This part closes the underside of a lengthwise box beam in a cart frame. Depths are measured down from the deck's underside, lengths from the cart's middle.

- Beam webs: two, 8 mm thick, outer faces 100 mm apart; the 8 mm deck closes their top.
- Drive unit's pad: its top must bear on the beam at depth 127, from 560 to 890 mm forward.
- A caster fork swings below the beam, from 490 mm rearward, at depth 162 or more on a level floor and 148 with its rocker tilted to the stop.
- Control box: cover at depth 200, within 250 mm of the middle. The box draws out sideways under the beam; its rear plate then passes at depth 193, or 190 when the box tips in its guides.
- Rear wall 995 mm behind; front cover 998 mm ahead.
- Worst load: 19 kN midway on a 1,450 mm span.
- Indoor use, 200 a year.

The beam should be deep where it bends most and shallow over the drive unit and the caster. So its lower flange is cranked: underside at depth 185 for 300 mm each side of the middle, rising to 127 by 440 mm. The webs' lower edges are cut to the same line. That clears the control box's cover by 15 mm and the fork by 35 mm, or 21 mm with the rocker at its stop. The box's rear plate sets the depth of 185: it has 8 mm as it is drawn out, and 5 mm once the box tips, which leaves room for paint and weld distortion. With the flange at depth 190 it would have only 3 mm, and none once the box tips, so it could catch.

The load gives 19 kN × 1.45 m / 4 = 7 kN m. With 185 mm between the centres of flange and deck, the flange pulls 38 kN. Over 116 × 8 mm that is 41 N/mm², easy for S235.

I laser-cut it as one strip and fold it four times by about 22.5 degrees, at 12 mm inside radius. The tension side then has no butt weld. At 116 mm it stands 8 mm outside each web, a ledge for the fillet welds. The length of 1,990 mm meets the rear wall and stops 3 mm short of the front cover.

The part in CadQuery (millimetres):

```python
"""Beam flange."""

import math

import cadquery as cq

HALF = 1000
DECK_Z = 450
DECK_T = 8
UNDER_Z = DECK_Z - DECK_T
BAND_T = 5
INNER = HALF - BAND_T
WEB_T = 8
FLANGE_W = 116
FLANGE_R = 12
BEAM_END_Z, BELLY_Z, BELLY_Y, KNEE_Y = 315, 257, 300, 440  # the belly clears the control box's rear plate by 5 when the box tips
t = WEB_T
radius = FLANGE_R
length = FLANGE_W

end_z = BEAM_END_Z + t / 2 - UNDER_Z
belly_z = BELLY_Z + t / 2 - UNDER_Z
mid_z = (end_z + belly_z) / 2
half_rise = (end_z - belly_z) / 2
slope = math.atan2(end_z - belly_z, KNEE_Y - BELLY_Y)
miter = t / 2 * math.tan(slope / 2)

# right half of the sheet's outline, top face and underside
top = [
    (BELLY_Y - miter, belly_z + t / 2),
    (KNEE_Y - miter, end_z + t / 2),
    (INNER, end_z + t / 2),
]
bottom = [
    (INNER, end_z - t / 2),
    (KNEE_Y + miter, end_z - t / 2),
    (BELLY_Y + miter, belly_z - t / 2),
]
right = top + bottom
left = [(-y, z) for y, z in reversed(right)]


def bends(height):
    """Picks the bend edges at this height above or below the middle of the rise."""
    return lambda e: (
        abs(e.Center().x) < INNER - 1
        and abs(abs(e.Center().z - mid_z) - height) < 0.01
    )


result = (
    cq.Workplane("XZ")
    .polyline(right + left)
    .close()
    .extrude(length / 2, both=True)
    # outside of the bends
    .edges("|Y")
    .filter(bends(half_rise + t / 2))
    .fillet(radius + t)
    # inside of the bends
    .edges("|Y")
    .filter(bends(half_rise - t / 2))
    .fillet(radius)
)
```
